- Carries rotation through the wall of an outdoor breaker box, between an outside lever and the mechanism within. Three levers each have one: 3,000 a year.
- Distances outward from the box's mid-plane:
  - 37 to 49 mm: a 9 mm square socket with a funnel mouth
  - 87 to 106.2 mm: a gland with a 12 mm bore
  - 140 to 143 mm: the lever, with a 12 mm square hole parallel to the socket
- The shaft is plugged in blind from outside, with the gland already on it, through a 20 mm bore in the wall. The gland must then hold it both ways.
- The lever is fitted last and must come off again.
- Worst load: a lineman's 250 N on the longest lever, at 163.5 mm, against its stop: 41 N m. Swing up to 40°.
- Rain and frost outside; IP54 at the gland.

Torque decides the material. The weakest section is the 9 mm root of the clip groove, where 16 x 41 N m / (π x 9³) = 286 MPa of shear. Ordinary stainless yields at about 120 MPa in shear, so the shaft is turned from aged 17-4PH, which also resists rain.

Both ends drive by milled squares, 8.95 mm inside and 11.8 mm outside. A 3 mm chamfer on the nose finds the socket's funnel.

The body is 11.95 mm, to run in the gland. A 16 mm collar outside and a clip inside hold it there, each with 0.2 mm of play. The clip is 18.5 mm across, so it passes the 20 mm bore. An O-ring of 1.5 mm cord lies in a groove that leaves it 1.25 mm, a squeeze of 17 %.

The lever rests on the collar's shoulder at 140 mm. The outer square ends 0.2 mm short of the lever's face, so the nut on the M8 end clamps the lever and not the shaft.

CAD program (FreeCAD, mm):

```python
"""Lever shaft. Z runs outward from the box's mid-plane. A square at each end takes the torque, and the pointed nose finds the socket."""

import FreeCAD as App
import Part
from FreeCAD import Vector

SIDES = (-1, 1)
PLAY = 0.05
BOX_WIDE = 194
FACE = BOX_WIDE / 2
SHAFT_D, SHAFT_FLATS, LEVER_SHAFT_D, LEVER_STUD = 12, 9, 16, (8, 12.5)
LEVER_SQUARE, SQUARE_PLAY, GLAND_CLIP = 12, 0.2, 9
BOSS_HIGH = 5
GLAND_FLANGE = 3
GLAND_INSIDE = 10
SHAFT_SEAL, SEAL_AT = (9.5, 1.5), 3  # an O-ring
GLAND_GASKET = 1.2
GLAND_FACE = BOSS_HIGH + GLAND_GASKET + GLAND_FLANGE
LEVER_THICK = 3
LEVER_Y = 140
FRAME_GAP = 74
INNER = FRAME_GAP / 2
ARM_Y = 43
ARM_THICK = 6
SHAFT_POINT = 3
END_PLAY = 0.2


def stepped(start, *steps, point=0.5, edge=0.5):
    """A turned piece: steps are (diameter, to z); both ends are chamfered, the first by point, the last by edge."""
    points, z = [], start
    for diameter, to in steps:
        points += [(diameter / 2, z), (diameter / 2, to)]
        z = to
    first, last = points[0][0], points[-1][0]
    points = [(first - point, start), (first, start + point), *points[1:-1], (last, z - edge), (last - edge, z)]
    points = [(0, start), *points, (0, z), (0, start)]
    section = Part.Face(Part.makePolygon([Vector(x, 0, height) for x, height in points]))
    return section.revolve(Vector(0, 0, 0), Vector(0, 0, 1), 360)


def groove(diameter, root, at, wide):
    """The steps of a shaft up to and through a groove."""
    return (diameter, at - wide / 2), (root, at + wide / 2)


def clip_groove(at, root):
    """For a clip DIN 6799."""
    return groove(SHAFT_D - PLAY, root, at, CLIPS[root][1] + 0.1)


def gland_clip_groove():
    return clip_groove(FACE - GLAND_INSIDE - END_PLAY - CLIPS[GLAND_CLIP][1] / 2, GLAND_CLIP)


def seal_groove(at):
    return groove(SHAFT_D - PLAY, SHAFT_SEAL[0], at, 2)


def flats(across, start, end):
    """What is milled from a shaft to leave two flats."""
    low, high = [
        Part.makeBox(60, 20, end - start, Vector(-30, side * (across / 2 + 10) - 10, start))
        for side in SIDES
    ]
    return low.fuse(high)


def square(across, start, end, play=SQUARE_PLAY):
    """What is milled from a shaft to leave a square."""
    cuts = flats(across - play, start, end)
    return cuts.fuse(cuts.rotated(Vector(0, 0, 0), Vector(0, 0, 1), 90)).removeSplitter()


CLIPS = {6: (12, 0.7), 8: (16, 1), 9: (18.5, 1.1)}

collar, nose, body = FACE + GLAND_FACE + END_PLAY, LEVER_Y + LEVER_THICK - END_PLAY, SHAFT_D - PLAY
shaft = stepped(
    INNER + 1,
    *gland_clip_groove(),
    *seal_groove(FACE + SEAL_AT),
    (body, collar),
    (LEVER_SHAFT_D, nose),
    (6.2, nose + 2),
    (LEVER_STUD[0], nose + LEVER_STUD[1]),
    point=SHAFT_POINT,
)
shaft = shaft.cut(square(SHAFT_FLATS, INNER, ARM_Y + ARM_THICK + 1, PLAY))
shaft = shaft.cut(square(LEVER_SQUARE, LEVER_Y, nose))

result = shaft
Part.show(result)
```
